This piece joins a wheel drive's planetary gearbox to its bevel gear case and holds the pinion's rear bearing. Measure from the case's rear face, backwards positive.

- Case: 55 mm bore. A needle bearing's outer ring in it ends at −14 mm and must be kept in place. M8 threads at ±41 mm across and ±46 mm up.
- Pinion: a 40 mm spacer turns on its shank. Its ball bearing, 55 × 10 mm, starts at 10.5 mm, with a 0.5 mm shim on each side.
- Gearbox: face at 24 mm, pilot 60 × 3 mm, four M6 threads on a 70 mm circle at 45°.
- A barrel with a 90 mm bore and a 112 mm square flange starts at 8 mm. It is bolted through to the case.

The gearbox's reaction reaches 125 N m. Water must enter neither the case nor the barrel. 120 a year.

Five neighbours share one axis here, so most of the piece is turned from 6061. Only its square outline, a groove and the holes are milled.

A 14 mm nose enters the case's bore, centres the piece and stops the needle bearing's outer ring. Behind it a 55 mm seat takes the ball bearing between its shims, and a 60 mm recess takes the gearbox's pilot, which closes the seat. The 47 mm bore clears the turning spacer.

The plate is 8 mm thick and 112 mm square, like the barrel's flange. Four 9 mm holes let the M8 screws clamp both to the case. An 89.9 mm spigot centres the barrel.

The gearbox is screwed on from the front, with the M6 heads sunk 14 mm deep. Each screw carries 125 N m / (4 × 35 mm) = 0.9 kN. One O-ring groove in the front face lies outside these heads and inside the M8 holes. Another runs round the spigot.

The model, in build123d:

```python
"""Motor flange."""

from math import cos, radians, sin
from build123d import *

LEAD = 0.5                          # lead-in chamfer of seats and spigots
SHIM = 0.5                          # chosen at assembly, to set the bevel gears' backlash
CLEAR = {3: 3.4, 4: 4.5, 5: 5.5, 6: 6.6, 8: 9, 10: 11, 12: 13.5}
COUNTERBORE = {4: 8, 5: 10, 6: 11, 8: 14, 10: 17, 12: 20}
CORD, GROOVE_W, GROOVE_DEPTH = 2.5, 3.3, 2      # O-rings and their grooves
CASE_BACK = 118
PINION_NEEDLE, PINION_BEARING, PINION_BEARING_Y = (35, 55, 20), (35, 55, 10), 84    # NA4907 behind the teeth: 14 kN of its 50 at 125 Nm on the pinion; 61907 locates the pinion
PLANET_RECESS = 3.2
PLANET_PILOT_H = 3
FLANGE_HALF, FLANGE_R, FLANGE_T, FLANGE_SPIGOT, FLANGE_GROOVE, FLANGE_BOLT = 56, 71, 8, 24, 13, (41, 46)
JOURNAL_BORE = 90
PLANET_Y = CASE_BACK + FLANGE_SPIGOT
PLANET_PILOT = 60
PLANET_PCD = 70
PX = (1, 0, 0)
PY = (0, 1, 0)
NZ = (0, 0, -1)
HANGING = (Align.CENTER, Align.CENTER, Align.MAX)


def facing(at, normal, x=None):
    """The place at a point whose z looks along the normal."""
    return Plane(origin=at, z_dir=normal, x_dir=x or (PY if abs(normal[0]) > 0.9 else PX if normal[0] == 0 else None)).location


def circle_of(pcd, count, start=0):
    return [(pcd / 2 * cos(radians(start + 360 * k / count)), pcd / 2 * sin(radians(start + 360 * k / count))) for k in range(count)]


def half_section(*corners):
    """The sketch of a turned piece from corners (radius, z) or (radius, z, chamfer)."""
    points = []
    for before, corner, after in zip(corners[-1:] + corners[:-1], corners, corners[1:] + corners[:1]):
        here = Vector(corner[:2])
        points += [here + (Vector(other[:2]) - here).normalized() * corner[2] for other in (before, after)] if len(corner) > 2 else [here]
    with BuildSketch(Plane.XZ) as sketch:
        Polygon(*points, align=None)
    return sketch.sketch


def holes(points, normal, d, depth, lead=0):
    """Flat-bottomed holes from points of a face that looks along the normal, with a lead-in chamfer."""
    with Locations(*[facing(point, normal) for point in points]):
        Cylinder(d / 2, depth, align=HANGING, mode=Mode.SUBTRACT)
        if lead:
            Cone(d / 2, d / 2 + lead, lead, align=HANGING, mode=Mode.SUBTRACT)


def counterbored(points, normal, d, seat, depth):
    holes(points, normal, CLEAR[d], depth)
    holes(points, normal, COUNTERBORE[d], seat)


FLANGE_BOLTS = [(u * FLANGE_BOLT[0], v * FLANGE_BOLT[1]) for u in (-1, 1) for v in (-1, 1)]
FLANGE_SEAL_D, SPACER_Y = JOURNAL_BORE - 2 * GROOVE_DEPTH, PINION_BEARING_Y + PINION_NEEDLE[2]
FLANGE_NOSE, REAR_BEARING_Y = CASE_BACK - SPACER_Y, PLANET_Y - PLANET_PILOT_H - SHIM - PINION_BEARING[2]
PLANET_BOLTS = circle_of(PLANET_PCD, 4, 45)

recess, spigot, groove = FLANGE_SPIGOT - PLANET_RECESS, JOURNAL_BORE / 2 - 0.05, FLANGE_SEAL_D / 2
pilot, seat, floor = PINION_BEARING[1] / 2 - 0.02, PINION_BEARING[1] / 2 + 0.01, REAR_BEARING_Y - CASE_BACK - SHIM
with BuildPart() as flange:
    revolve(half_section((23.5, -FLANGE_NOSE), (pilot, -FLANGE_NOSE, LEAD), (pilot, 0), (FLANGE_R, 0), (FLANGE_R, FLANGE_T), (spigot, FLANGE_T), (spigot, FLANGE_GROOVE), (groove, FLANGE_GROOVE),
                         (groove, FLANGE_GROOVE + GROOVE_W), (spigot, FLANGE_GROOVE + GROOVE_W), (spigot, FLANGE_SPIGOT, LEAD), (PLANET_PILOT / 2 + 0.02, FLANGE_SPIGOT, LEAD),
                         (PLANET_PILOT / 2 + 0.02, recess), (seat, recess, LEAD), (seat, floor), (23.5, floor)), Axis.Z)
    Box(2 * FLANGE_HALF, 2 * FLANGE_HALF, 100, mode=Mode.INTERSECT)
    with BuildSketch():
        Circle((FLANGE_SEAL_D + CORD + GROOVE_W) / 2)
        Circle((FLANGE_SEAL_D + CORD - GROOVE_W) / 2, mode=Mode.SUBTRACT)
    extrude(amount=GROOVE_DEPTH, mode=Mode.SUBTRACT)
    holes([(x, y, 0) for x, y in FLANGE_BOLTS], NZ, CLEAR[8], FLANGE_T)
    counterbored([(x, y, 0) for x, y in PLANET_BOLTS], NZ, 6, FLANGE_SPIGOT - 10, FLANGE_SPIGOT)

result = flange.part
```
